A hand screw drives this piece radially over the shoulder of a pull stud, to wedge a fixture down. Distances r run from the stud's axis, heights from the fixture's face.

- Stud: 40 mm head, 28 mm neck, shoulder a 15° cone, 32 mm across at 18 mm down.
- Guide: 14 H7, axis 16 mm down, from r 20 to r 41.5.
- Nose at r 20.5 open, 16 clamped, 14.5 fully in. Under load it lifts 0.15 mm and must not bear on the edge of the guide's mouth.
- Screw's end at r 38.5 when clamped: button 10.5 mm across and 2.2 mm long, then a 7 mm neck 2.8 mm long, then a 14 mm collar. It pushes and pulls.
- A fixed 3.5 mm dog from above at r 35, ending 4.9 mm above the guide's axis, prevents turning.
- O-ring 12 x 1.2 against coolant.
- Pull-in 15 kN rated, 33 kN at worst; 50,000 cycles.
- 600 pieces a year.

Wedging contact and bending together call for a hard, tough steel: S7, turned, milled, hardened and then ground to 13.97 mm.

The ramp follows the stud's 15°. At the nose it lies 2.15 mm below the axis: 18 - 16, plus the 0.15 mm of lift. It is a hollow cone of 20 mm radius there, slightly wider than the stud's, so it bears across its width. The ramp's root has a 3.2 mm radius that starts 5.6 mm behind the nose, just beyond the 5.5 mm that the stud's rim can reach. The nose tapers by 0.11 mm a side, so that when lifted it lies along the guide's roof.

The O-ring groove is 12 mm across its floor, which squeezes the ring by 17%. Bending peaks near it, so its floor is rounded at R0.9.

At the tail, a T-slot 11 mm wide with an 8 mm throat takes the button from the side, with 0.3 mm of end play. A 3.7 mm keyway runs past the dog.

The part in CadQuery (millimetres):

```python
"""Clamping slide. Nose at z = 0, its ramp toward -y."""

from math import radians, tan
import cadquery as cq

BODY_H = 30  # from the clamping module's underside up to the fixture's face
AXIS_Z = 14  # screw and slide, above that underside
GUIDE_D = 14
BREAK = 0.5  # chamfer on the rims of both ends
STUD_SHOULDER = 18  # +-0.02 below the fixture's face, where it is 32 across
SLIDE_D, SLIDE_L = GUIDE_D - 0.03, 27
NOSE_TAPER = 0.11  # +-0.01 a side: the loaded nose lies along the guide's roof, and not on the edge of its mouth
NOSE_LIFT = 0.15  # play and give under the pull-in force; the ramp lies lower by as much
RAMP_ANGLE, RAMP_L, RAMP_ROOT = 15, 8, 3.2
RAMP_R = 20  # at the nose: a hollow cone, a little wider than the stud's, that bears across its width
GROOVE_Z, GROOVE_W, GROOVE_D = 9.6, 1.9, 12  # squeezes the O-ring 17%
GROOVE_R = 0.9  # a round floor, as the slide bends most here
KEYWAY_Z, KEYWAY_W, KEYWAY_FLOOR = 13.8, 3.7, 4.5
TEE_Z, TEE_W, TEE_H, THROAT_W = 22.5, 11, 2.5, 8
RAMP_DROP = STUD_SHOULDER + NOSE_LIFT - (BODY_H - AXIS_Z)  # +-0.02 below the slide's axis, at the nose
SLOPE = radians(RAMP_ANGLE)

r, heel = SLIDE_D / 2, RAMP_DROP + RAMP_L * tan(SLOPE)
slide = (
    cq.Workplane("XZ")
    .polyline([(0, 0), (r - NOSE_TAPER, 0), (r, GROOVE_Z), (r, SLIDE_L), (0, SLIDE_L)])
    .close()
    .revolve(360, (0, 0), (0, 1))
    .faces("<Z or >Z")
    .edges()
    .chamfer(BREAK)
)

# O-ring groove
groove = (
    cq.Workplane("XZ")
    .moveTo((GROOVE_D + GUIDE_D) / 2, GROOVE_Z + GROOVE_W / 2)
    .rect(GUIDE_D - 2 * GROOVE_R, GROOVE_W - 2 * GROOVE_R)
    .offset2D(GROOVE_R)
    .revolve(360, (0, 0), (0, 1))
)
slide = slide.cut(groove)

# rides over the stud's shoulder
ramp = (
    cq.Sketch()
    .polygon(
        [
            (tan(SLOPE) - RAMP_DROP, -1),
            (-heel, RAMP_L),
            (-GUIDE_D, RAMP_L),
            (-GUIDE_D, -1),
            (tan(SLOPE) - RAMP_DROP, -1),
        ]
    )
    .vertices(cq.selectors.NearestToPointSelector((-heel, RAMP_L, 0)))
    .fillet(RAMP_ROOT)
)
slide = slide.cut(cq.Workplane("YZ").placeSketch(ramp).revolve(360, (0, -RAMP_R), (1, -RAMP_R)))

# T-slot for the screw's button, open to one side
for width, height in ((TEE_W, TEE_H), (THROAT_W, SLIDE_L)):
    slot = (
        cq.Workplane("XY", origin=(0, GUIDE_D, TEE_Z))
        .slot2D(2 * GUIDE_D + width, width, 90)
        .extrude(height)
    )
    slide = slide.cut(slot)

# keyway: the dog keeps the ramp underneath
keyway = (
    cq.Workplane("XZ", origin=(0, KEYWAY_FLOOR, TEE_Z))
    .slot2D(2 * (TEE_Z - KEYWAY_Z) + KEYWAY_W, KEYWAY_W, 90)
    .extrude(-GUIDE_D)
)
slide = slide.cut(keyway)

result = slide
```
